A steel tube, 60.3 mm outside with a 4 mm wall, props a tiller's gearbox against the machine's side plate. I need the end piece that fastens it; the same one serves both ends. At one end it meets a flat 104 mm square pad on the gearbox with four M10 tapped holes, at the other a 6 mm plate with four clearance holes. Both patterns are 73 mm squares centred on the tube. The joint may see 675 N m of twist round the tube and 460 N m of bending. The tube is closed at both ends once the pieces are on. Outdoor use, 800 a year.

Four bolts on a square and a tube in the middle make a flat plate, so I cut it by laser from 8 mm S235 and weld the tube to it. It is 104 mm square like the pad, with 10 mm corners and four 11 mm holes.

Bending governs the thickness. 460 N m over bolts 73 mm apart is 3.2 kN a bolt, acting about 21 mm outside the tube. Taking 60 mm of plate width, that gives some 105 MPa. The twist adds 675 / (4 × 0.0516) = 3.3 kN of shear a bolt.

Between a bolt's head and the tube there are 12 mm for the weld. A 10 mm hole in the centre lets hot air out while the second end is welded; without it the air would blow through the bead. The flange is painted with its tube.

The part in CadQuery (millimetres):

```python
"""Square flange."""

import cadquery as cq

CLEAR = {8: 9, 10: 11, 12: 13.5, 16: 17.5}  # clearance holes
BOX_SQUARE = 104
FLANGE_T, SQUARE_BOLT = 8, 36.5


def square_of(half, z=0):
    return [(a * half, z + b * half) for a in (-1, 1) for b in (-1, 1)]


result = (
    cq.Workplane("YZ")
    .rect(BOX_SQUARE, BOX_SQUARE)
    .extrude(FLANGE_T)
    .edges("|X")
    .fillet(10)
    .cut(
        cq.Workplane("YZ")
        .pushPoints(square_of(SQUARE_BOLT))
        .circle(CLEAR[10] / 2)
        .extrude(FLANGE_T)
    )
    .cut(cq.Workplane("YZ").circle(10 / 2).extrude(FLANGE_T))  # vents the tube for welding
)
```
